A steel link drives the 13 mm glass-fibre crossbar of a three-pole disconnector. The link must neither rub on the bar's skin nor slide along it. One collar sits on each side of each of the two links: four per switch, 12,000 a year.

Take the link's centre plane as datum. The link is 3 mm thick and has a 15 mm eye. An insulating sleeve of 15 mm outside diameter begins 12.7 mm away and fills the bar up to the live blade. The link is put in place first, the collars come from both sides, and the bar is pushed through last.

The link turns by about 32 degrees on the bar, 3,000 times in its life. Normal force is under 1 kN; with a stuck pole allow 4 kN, an estimate still to be tested. The place is near live copper, so the material must be flame-retardant, and cold reaches -60 °C.

Two identical collars meet inside the link's eye, so one small moulding serves as both bush and side guide. Each has a spigot of 14.9 mm, 1.7 mm long. Together they make 3.4 mm, which leaves the 3 mm link 0.4 mm of side play between the shoulders.

At 4 kN the spigots see 4,000 / (14.9 x 3) = 89 MPa. Their wall is only 0.9 mm thick, but it is squeezed between steel and the solid bar, not bent. Glass-filled PA6 suits that, in a flame-retardant grade, and keeps the steel off the bar's fibres.

The body is 11 mm long and about 16 mm across. Its shoulder stands roughly 0.5 mm above the link's eye.

Injection moulding needs draft: the bore narrows from 13.4 mm at the sleeve's end to 13.1 mm in the spigot. The close fit is thus where the link's force acts.

CAD program (FreeCAD, mm):

```python
"""Collar, along z from the sleeve's end; the link's centre plane is at z = 12.7."""

from math import radians, tan

import FreeCAD as App
import Part
from FreeCAD import Vector

DRAFT = 0.6
BAR_D = 13
COLLAR_D = 16
COLLAR_L = 11
LINK_ROOM = 3.4
SPIGOT_D = 14.9


def bar_bore(depth):
    """A moulded bore, which fits the crossbar at its far end."""
    radius = BAR_D / 2 + 0.05
    return Part.makeCone(radius + depth * tan(radians(DRAFT)), radius, depth)


radius = COLLAR_D / 2 + 0.1
collar = Part.makeCone(radius, radius - COLLAR_L * tan(radians(DRAFT)), COLLAR_L)
spigot = Part.makeCylinder(SPIGOT_D / 2, COLLAR_L + LINK_ROOM / 2)
collar = collar.fuse(spigot).removeSplitter()
collar = collar.cut(bar_bore(COLLAR_L + LINK_ROOM / 2))

result = collar
Part.show(result)
```
